On a drone's tail, this part joins a 13 inch pusher propeller to its motor. Measured aft from the part's front face, the motor's 6 mm shaft reaches 8 mm in, and has a 2.5 mm cross hole at 4 mm. The propeller's hub is 10 mm thick, with a 6 mm bore and two M3 clearance holes 12 mm apart; behind it sits a spinner with a 6 mm bore 5 mm deep. Two M3 screws through spinner and hub reach 7 mm into the part. The motor's index parks the blades level, so the line of these screws must stand at 90° to the shaft's cross hole. Peak torque is 1.1 N m at up to 8,700 rpm, outdoors, and the tail's end face is 2.5 mm ahead. The yearly need is 100.

Concentricity matters most at 8,700 rpm, so this is a turned part in 6061-T6, black anodised against the weather. The body is 20 mm in diameter and 12 mm long. A pilot of 5.96 mm stands 14 mm out of it: 10 mm centres the propeller and 4 mm the spinner.

A set screw could slip on the shaft and lose the parking angle. A 2.5 mm cross pin, pressed through body and shaft, can't. At 1.1 N m each side of the pin shears at 1.1 / 0.006 = 183 N over 4.9 mm², or 37 MPa. The 20 mm body hides an 18 mm pin completely.

The two M3 threads lie at 90° to the pin and are 8 mm deep, for 7 mm of screw. They overlap the shaft's bore in length, but 1.5 mm of metal remains between them, and 2.5 mm outside.

The model, in build123d:

```python
"""Propeller driver. A cross pin holds it on the motor's shaft, and sets it to the motor's index."""

import math
from build123d import *

PRESS = 0.012
PROP_SCREWS = 12
DRIVER_L = 12
UP = (Align.CENTER, Align.CENTER, Align.MIN)
DOWN = (Align.CENTER, Align.CENTER, Align.MAX)
TO_Y = Rot(-90, 0, 0)


def sin(degrees):
    return math.sin(math.radians(degrees))


def cos(degrees):
    return math.cos(math.radians(degrees))


def ring(radius, count=4, start=45):
    return [(radius * cos(start + 360 * k / count), radius * sin(start + 360 * k / count)) for k in range(count)]


DRIVER_D, PILOT_D, PILOT_L, DRIVER_THREAD, SHAFT_D, SHAFT_IN = 20, 6, 14, 8, 6, 8
CROSS_PIN, CROSS_PIN_AT = (2.5, 18), 4

with BuildPart() as driver:
    Cylinder(DRIVER_D / 2, DRIVER_L, align=UP)
    Cylinder(PILOT_D / 2 - 0.02, DRIVER_L + PILOT_L, align=UP)
    chamfer(driver.edges().filter_by(GeomType.CIRCLE).sort_by(Axis.Z)[-1], 0.5)
    Cylinder(SHAFT_D / 2, SHAFT_IN + 0.5, align=UP, mode=Mode.SUBTRACT)
    Cylinder(SHAFT_D / 2 - 0.1, SHAFT_IN + 1, align=UP, mode=Mode.SUBTRACT)
    with Locations(Pos(0, 0, CROSS_PIN_AT) * TO_Y):
        Hole((CROSS_PIN[0] - PRESS) / 2)
    with Locations([(x, y, DRIVER_L) for x, y in ring(PROP_SCREWS / 2, 2, 0)]):
        Cylinder(1.5, DRIVER_THREAD, align=DOWN, mode=Mode.SUBTRACT)
        Cylinder(1.25, DRIVER_THREAD + 1, align=DOWN, mode=Mode.SUBTRACT)

result = driver.part
```
